- Upright side piece of a toy buggy, one left and one right: 60,000 a year. It carries the rear axle below the deck and a sloping cover on top.
- Datum: top of the 2 mm deck, directly over the axle; x forward, h up.
- Axle: plain 2 mm steel at h = -7, turning at up to 2,240 rpm. The deck's opening is 11.1 x 2.2, centred on x = 0.
- Screws 2 x 6 come up through the deck at x = ±8.5.
- Cover, 2 mm thick: its underside passes x = -16.5, h = 35 and falls forward by 8°. A slot 8.5 x 2.2 runs from 6.1 behind that point to 2.4 ahead. A 2 x 6 screw goes down at the point.
- Load: 1.1 N from the axle. During building a gear hub presses sideways on the lug with up to 100 N, fingers behind it.
- Another wall starts at x = 35. The motor inside should stay visible.

One flat piece can be wall, bearing and screw anchor at once, so it is cut by laser from 2 mm plywood.

A lug 11 mm wide drops through the deck and carries the axle in a 2.2 mm hole, with 2.4 mm of wood below it. Pressure there is 1.1 N / (2 x 2 mm) = 0.3 MPa, so bare wood will do for a toy; wear remains to be tested.

The screws cut their thread in 1.5 mm slits, open at the foot and 4.6 mm high, which leaves 0.6 mm beyond the tip.

On top, a tab enters the cover's slot. It stands 1.8 mm high, just under the cover's face, so the screw head clamps the cover and not the tab. The screw's slit runs down through the tab itself. Three windows lighten the wall, and the front two open a slanting view of the motor.

CAD program (OpenSCAD, mm):

```openscad
// Rear wall, drawn lying flat: x forward, y is the height h above the deck, z the thickness.

$fn = 96;
eps = 0.01;

PLY = 2;                    // basswood plywood
AXLE_DROP = 7;              // axles below the deck
LONG_SCREW = 6;
PILOT = 1.5;                // width of the screws' slits, 0.75 of the screw's 2 mm
TIP_ROOM = 0.6;
TAB_H = PLY - 0.2;          // tabs end under the face, so that the heads clamp the plate
TAB_LEAD_IN = 0.3;
AXLE_HOLE_D = 2.2;
LUG_W = 11;                 // the lugs go through the chassis and carry the axles
LUG_BELOW = 3.5;
LUG_R = 5;
SLIT_OFFSET = 8.5;          // screws before and behind each lug
COVER_SEAT = [-16.5, 35];   // under the cover's screw
COVER_SLOPE = 8;
COVER_TAB = [-6, 2.3];      // along the cover, from its screw
COVER_LAND = [-9.5, 10];    // what the cover lies on
REAR_WALL_FRONT = [[2.5, 27], [27.5, 15], [23, 0]];
REAR_WALL_BACK = [[-24, 0], [-22.5, 9.5], [-29.5, 14.5], [-30.5, 20]];  // under the cover
REAR_WALL_WINDOWS = [
    [[6, 7.5], [20, 7.5], [22, 12.5], [11, 17.5]],
    [[-14, 7.5], [-0.5, 7.5], [6, 20.5], [-4, 25.5]],
    [[-18, 12.5], [-10, 25.5], [-24.5, 21], [-24.5, 17]]
];

// A point of a wall, measured from a plate's seat along and square to that plate.
function sloped(seat, slope, p) =
    seat + [p.x * cos(slope) + p.y * sin(slope), -p.x * sin(slope) + p.y * cos(slope)];

// The slit for a screw that comes up through the chassis.
module lower_slit(length) {
    translate([-PILOT / 2, -PLY])
        square([PILOT, length + TIP_ROOM]);
}

// The slit for a screw that comes down through a sloping plate.
module upper_slit(seat, slope) {
    translate(seat)
        rotate(-slope)
            translate([-PILOT / 2, PLY - LONG_SCREW - TIP_ROOM])
                square([PILOT, LONG_SCREW + TIP_ROOM]);
}

module axle_lug() {
    bottom = -AXLE_DROP - LUG_BELOW;
    difference() {
        hull() {
            translate([-LUG_W / 2, bottom + LUG_R])
                square([LUG_W, -bottom - LUG_R + eps]);
            for (side = [-1, 1])
                translate([side * (LUG_W / 2 - LUG_R), bottom + LUG_R])
                    circle(LUG_R);
        }
        translate([0, -AXLE_DROP])
            circle(d = AXLE_HOLE_D);
    }
}

top = [
    [COVER_LAND[0], 0],
    [COVER_TAB[0], 0],
    [COVER_TAB[0], TAB_H - TAB_LEAD_IN],
    [COVER_TAB[0] + TAB_LEAD_IN, TAB_H],
    [COVER_TAB[1] - TAB_LEAD_IN, TAB_H],
    [COVER_TAB[1], TAB_H - TAB_LEAD_IN],
    [COVER_TAB[1], 0],
    [COVER_LAND[1], 0]
];

linear_extrude(PLY) {
    difference() {
        polygon(concat(
            REAR_WALL_BACK,
            [for (p = top) sloped(COVER_SEAT, COVER_SLOPE, p)],
            REAR_WALL_FRONT
        ));
        for (window = REAR_WALL_WINDOWS)
            polygon(window);
        upper_slit(COVER_SEAT, COVER_SLOPE);
        for (x = [-SLIT_OFFSET, SLIT_OFFSET])
            translate([x, 0])
                lower_slit(LONG_SCREW);
    }
    axle_lug();
}
```
